In a prosthetic foot, a leaf spring is bolted under an aluminium adapter and bends forward of the bolts at every step. This part fills the gap ahead of the bolted seat, so that the leaf does not bend over a metal edge.

All positions are along the leaf's top, from the leg's axis:

- The gap is 3 mm high and about 45 mm wide. It runs from 6 mm behind to about 28 mm ahead, with a 2 mm radius in its rear upper corner and about 11 mm radii at the adapter's front corners.
- The leaf has a 2.5 mm slit on its centreline, from the toes back to the axis. Its two halves bend separately.
- Push-off presses about 7.7 kN through the part, while the leaf slips slightly against the adapter.
- Water must not get between the part and the faces that it bears on, and nothing may rub.
- 5,000 pieces a year.

Rubber bonded to both faces takes the leaf's slip in shear, so nothing rubs and no gap opens to water. Sheet of 3 mm fills the height exactly and, being thin for its area, stays stiff under pressure. A flat outline needs only a steel-rule die.

The pad is 44 mm wide and 29.5 mm long, from 26 mm ahead of the axis to 3.5 mm behind. It stops 2.5 mm short of the seat and so stays clear of the 2 mm corner radius. Its 11 mm front corners follow the adapter's nose.

A 3 mm fork lies over the slit and ends level with it, so each half of the leaf has its own support. The corners at the fork's mouth are rounded by 2 mm. About 1,170 mm² remain, and 7,700 / 1,170 = 6.6 MPa.

The model, in CadQuery:

```python
"""Fulcrum pad."""

import cadquery as cq

SLIT_ROOT = 0
FULCRUM_W, FULCRUM_FRONT, FULCRUM_REAR, FULCRUM_T, FULCRUM_FRONT_R, FULCRUM_REAR_R = 44, -26, 3.5, 3, 11, 2
FULCRUM_FORK_W = 3  # it is forked along the slit, so that it bears on the middle of each tongue

slit = (
    cq.Workplane("XY")
    .center(0, FULCRUM_FRONT)
    .slot2D(2 * (SLIT_ROOT - FULCRUM_FRONT), FULCRUM_FORK_W, 90)
    .extrude(FULCRUM_T)
)

pad = (
    cq.Workplane("XY")
    .moveTo(0, (FULCRUM_FRONT + FULCRUM_REAR) / 2)
    .rect(FULCRUM_W, FULCRUM_REAR - FULCRUM_FRONT)
    .extrude(FULCRUM_T)
    .edges("|Z and <Y")
    .fillet(FULCRUM_FRONT_R)
    .edges("|Z and >Y")
    .fillet(FULCRUM_REAR_R)
    .cut(slit)
    .edges("|Z")
    .edges(
        cq.selectors.BoxSelector(
            (-FULCRUM_FORK_W, FULCRUM_FRONT - 1, 0),
            (FULCRUM_FORK_W, FULCRUM_FRONT + 1, FULCRUM_T),
        )
    )
    .fillet(FULCRUM_REAR_R)
)

result = pad
```
